- Steadies a belt conveyor's deck lengthwise when a 500 kg load runs into the end stop.
- Datum: top of the floor frame's side tube, which is 50 mm wide, with 4 mm walls and corners rounded to 8 mm outside.
- The outer face of the deck's side rail is in line with the tube's inner edge. The rail has two M10 threads 385 mm above the datum, 140 mm apart along the lane.
- Knock: 4.5 kN along the lane at those screws. This is half of 9 kN, from 300 mm/s stopped in 5 mm of rubber.
- Deck heights differ by up to 1 mm from frame to frame.
- Half of them carry an emergency cord switch, 305 mm above the datum, with two M5 screws 146 mm apart.
- 16 a year.

Slim posts can carry the deck's weight, but a knock along the lane would rack them. A plate standing edge-on to that force is stiff where it counts.

The moment at the tube is 4,500 × 385 = 1.73 kN m. A plate 200 mm wide and 12 mm thick sees 1.73 × 10⁶ / (12 × 200² / 6) = 22 MPa, so S235 is ample.

It is 415 mm high, welded along its foot to the tube. Only the outer 4 mm of the foot meet the tube's flat top; the other 8 mm lie over its rounded corner. So it is welded on both sides, and the groove on the inner side is filled, to lead the force into the tube's side wall. At the foot's ends that is 1.73 × 10⁶ / (200² / 6) = 260 N per mm, or 87 MPa in a 3 mm throat on that side alone. The two upper holes are 12 mm for M10 screws, which leaves 1 mm each way for the deck's height. The switch's M5 threads are tapped straight into the plate, and every plate has them, so all are alike.

It is laser-cut, its edges are chamfered, and it is painted with the frame.

The part in CadQuery (millimetres):

```python
"""Shear plate, drawn lying flat about its middle: x runs along the lane, y is up, and the face toward the rail is on z = 0.

The brief's datum, the tube's top, is at y = -207.5. The heights below (FRAME_TOP, UPRIGHT_TOP, UPRIGHT_BOLT_Z, CORD_Z) are from the floor.
"""

import cadquery as cq

EDGE_BREAK = 0.5  # by 45 degrees, on the cut edges that hands and cables meet
CLEAR = {4: 4.5, 5: 5.5, 6: 6.6, 8: 9, 10: 11, 12: 13.5, 16: 17.5, 20: 22}  # ISO 273 medium
LUG = 16  # length of the fixing lug at each end of the cord switch
FRAME_TOP = 385
UPRIGHT_TOP = 800
UPRIGHT_BOLT_Z = 770
SHEAR_PLATE = (200, UPRIGHT_TOP - FRAME_TOP, 12)
SHEAR_BOLTS = (-70, 70)
CORD_Z = 690
CORD_SWITCH = (130, 60, 60)

middle = FRAME_TOP + SHEAR_PLATE[1] / 2
lugs = [(i * (CORD_SWITCH[0] + LUG) / 2, CORD_Z - middle) for i in (-1, 1)]

result = (
    cq.Workplane("XY")
    .box(*SHEAR_PLATE, centered=(True, True, False))
    .faces("|Z")
    .edges()
    .chamfer(EDGE_BREAK)
    .faces(">Z")
    .workplane(origin=(0, 0, 0))
    .pushPoints([(x, UPRIGHT_BOLT_Z - middle) for x in SHEAR_BOLTS])
    .hole(CLEAR[10] + 1)
    .faces(">Z")
    .workplane(origin=(0, 0, 0))
    .pushPoints(lugs)
    .hole(5)
)
```
